- Datum: rear pin axis at mid-width; x forward, y left, z up.
- Job: top platform of a crawler's scissor lift; it carries the lift drive and two cameras.
- Rear pins: 7.95 mm sleeves at x 0, z 0. Sliding pins: 7.95 mm sleeves, x 170.0 to 262.1, z 0; the housing stops them at both ends.
- Links and collars fill y ±39.8.
- Lift drive: 32 mm square about z 0, x 66 to 159. Its wings are 79.9 wide, x 118 to 140, top at z 23, with side threads M4 at x 123 and 135, z 17.
- Front camera: lugs 79.9 wide, x 280 to 290, top at z 23, side threads M4 at x 285, z 17. Its box lies below z −11.
- Rear camera: hangs from z 7.5 on M3 screws at (40, ±14).
- Accessories: M2.5 at x 145, 187, 229, 271, y ±35.
- Folded, the rails below reach z −22, and the pins at the links' crossing lie at x 131, z −16; their heads and washers, 10 mm across, reach y ±43, under the walls.
- Load: 800 N from the screw. Sewage. 200 a year.

Everything hangs between two side walls, so the housing is an upturned trough. I hollow a 6061-T6 block from below, then profile it from each side.

The inside is 80 mm wide, which suits links, wings and lugs alike. The walls are 4 mm thick. At a stop each takes half the screw's 800 N: 400 / (8 x 4) = 12.5 MPa on the slot's end. The slots are 8.05 mm wide and end where the lift must stop.

The ceiling has three steps. At z 23 it meets the wings and lugs, at 17 it clears the drive's can, and at 7.5 it seats the rear camera. The roof slopes down towards the rear above the lower two. The rooms' inner corners have a radius of 5.5 mm for the cutter.

At their lowest the walls reach z −8, 14 mm above the folded rails. Drive and front camera are held by M4 screws through the walls, so the camera comes off without touching the links. The roof is tapped for accessories.

The part in build123d (millimetres):

```python
"""Upper housing."""

from functools import cache
from math import radians, sqrt, tan
from build123d import *

THREAD_PITCH = {2: 0.4, 2.5: 0.45, 3: 0.5, 4: 0.7, 5: 0.8, 6: 1, 8: 1.25, 12: 1.75, 16: 1}
TAP_DRILL = {2: 1.6, 2.5: 2.05, 3: 2.5, 4: 3.3, 5: 4.2, 6: 5, 8: 6.8, 12: 10.2, 16: 15}
CLEARANCE = {2: 2.4, 2.5: 2.9, 3: 3.4, 4: 4.5, 5: 5.5, 6: 6.6, 8: 9, 12: 13.5}
SUNK_HEAD = 2.24  # ISO 10642, times the thread
DRILL_POINT = 140
RUNNING = 0.05
LINK_L = 264
PIN_D = 8
LIFT_LOW, LIFT_NOW, LIFT_HIGH = 32, 138, 202  # height between the lower and the upper pins
SPAN_LOW, SPAN_NOW, SPAN_HIGH = (sqrt(LINK_L**2 - h**2) for h in (LIFT_LOW, LIFT_NOW, LIFT_HIGH))
WALL_Y = 40
WALL_T = 4
HOOD_HALF = WALL_Y + WALL_T
HOOD_FRONT, HOOD_TOP, HOOD_KINK, HOOD_REAR, HOOD_REAR_TOP, HOOD_SKIRT = 290, 27, 110, -10, 9.5, -8
HOOD_ROOMS = ((112, 23), (60, 17), (-20, 7.5))  # rear end and ceiling of each room
ROOF_SCREWS = [(145 + 42 * k, s * 35) for k in range(4) for s in (1, -1)]  # close the threads for accessories
WING = (118, 140, 11)
REAR_CAMERA_SCREWS = [(40, 14), (40, -14)]
LUG_T = 10
X, Y, Z = Vector(1, 0, 0), Vector(0, 1, 0), Vector(0, 0, 1)
SIDES = (1, -1)
CUT = Mode.SUBTRACT


def facing(point, way, x=None):
    """A place whose Z points along way, as a screw's head does."""
    return Location(Plane(origin=point, x_dir=x, z_dir=way))


def on_top(points, z):
    return [Pos(x, y, z) for x, y in points]


def beneath(points, z):
    return [facing((x, y, z), -Z, X) for x, y in points]


def outline(*corners, plane=Plane.XY):
    """A polygon; a corner's third number is its radius."""
    with BuildSketch(plane) as sketch:
        with BuildLine():
            Polyline(*[c[:2] for c in corners], close=True)
        make_face()
        for x, y, r in (c for c in corners if len(c) == 3):
            fillet(sketch.vertices().sort_by_distance((x, y, 0))[0], r)
    return sketch.sketch


def half(*corners):
    """The half section (radius, height) of a round piece."""
    return outline(*corners, plane=Plane.XZ)


def point_height(d):
    return d / 2 / tan(radians(DRILL_POINT / 2))


@cache
def tapped(d, depth):
    """A blind thread with the tap drill's hole below it."""
    core, deeper = TAP_DRILL[d], depth + 2 * THREAD_PITCH[d]
    with BuildPart() as hole:
        revolve(half((0, 0), (d / 2, 0), (d / 2, -depth), (core / 2, -depth), (core / 2, -deeper), (0, -deeper - point_height(core))), Axis.Z)
    return hole.part


@cache
def bored(d, depth, lead_in=0):
    mouth = [(d / 2 + lead_in, 0), (d / 2, -lead_in)] if lead_in else [(d / 2, 0)]
    with BuildPart() as hole:
        revolve(half((0, 0), *mouth, (d / 2, -depth), (0, -depth)), Axis.Z)
    return hole.part


@cache
def sunk(d, depth, bore=None):
    """The seat of a countersunk screw."""
    r, head = (bore or CLEARANCE[d]) / 2, SUNK_HEAD * d / 2
    with BuildPart() as hole:
        revolve(half((0, 2), (head + 2, 2), (r, r - head), (r, -depth), (0, -depth)), Axis.Z)
    return hole.part


def cut(cutter, places):
    with Locations(*places):
        add(cutter, mode=CUT)


SLOT_W = PIN_D + RUNNING
WING_SCREWS = [(WING[0] + 5, 17), (WING[1] - 5, 17)]
LUG_SCREW = (HOOD_FRONT - LUG_T / 2, 17)

with BuildPart() as hood:
    side = outline((HOOD_FRONT, HOOD_TOP), (HOOD_KINK, HOOD_TOP), (HOOD_REAR, HOOD_REAR_TOP, 5), (HOOD_REAR, HOOD_SKIRT, 8), (10, HOOD_SKIRT, 20), (HOOD_KINK, 15, 5.5), (HOOD_KINK, -1, 4), (152, -1, 6), (159, HOOD_SKIRT, 6), (HOOD_FRONT, HOOD_SKIRT), plane=Plane.XZ)
    extrude(side, HOOD_HALF, both=True)
    for rear, ceiling in HOOD_ROOMS:
        extrude(outline((rear, -WALL_Y, 5.5), (310, -WALL_Y), (310, WALL_Y), (rear, WALL_Y, 5.5), plane=Plane.XY.offset(ceiling)), 40, dir=-Z, mode=CUT)
    with BuildSketch(Plane.XZ):
        Circle(PIN_D / 2)
        with Locations(((SPAN_LOW + SPAN_HIGH) / 2, 0)):
            SlotCenterToCenter(SPAN_LOW - SPAN_HIGH, SLOT_W)
    extrude(amount=HOOD_HALF, both=True, mode=CUT)
    cut(bored(CLEARANCE[4], WALL_T), [facing((x, s * HOOD_HALF, z), s * Y) for s in SIDES for x, z in WING_SCREWS + [LUG_SCREW]])
    cut(tapped(3, 6), beneath(REAR_CAMERA_SCREWS, HOOD_ROOMS[2][1]))
    cut(sunk(2.5, HOOD_TOP - HOOD_ROOMS[0][1], 2.5), on_top(ROOF_SCREWS, HOOD_TOP))

result = hood.part
```
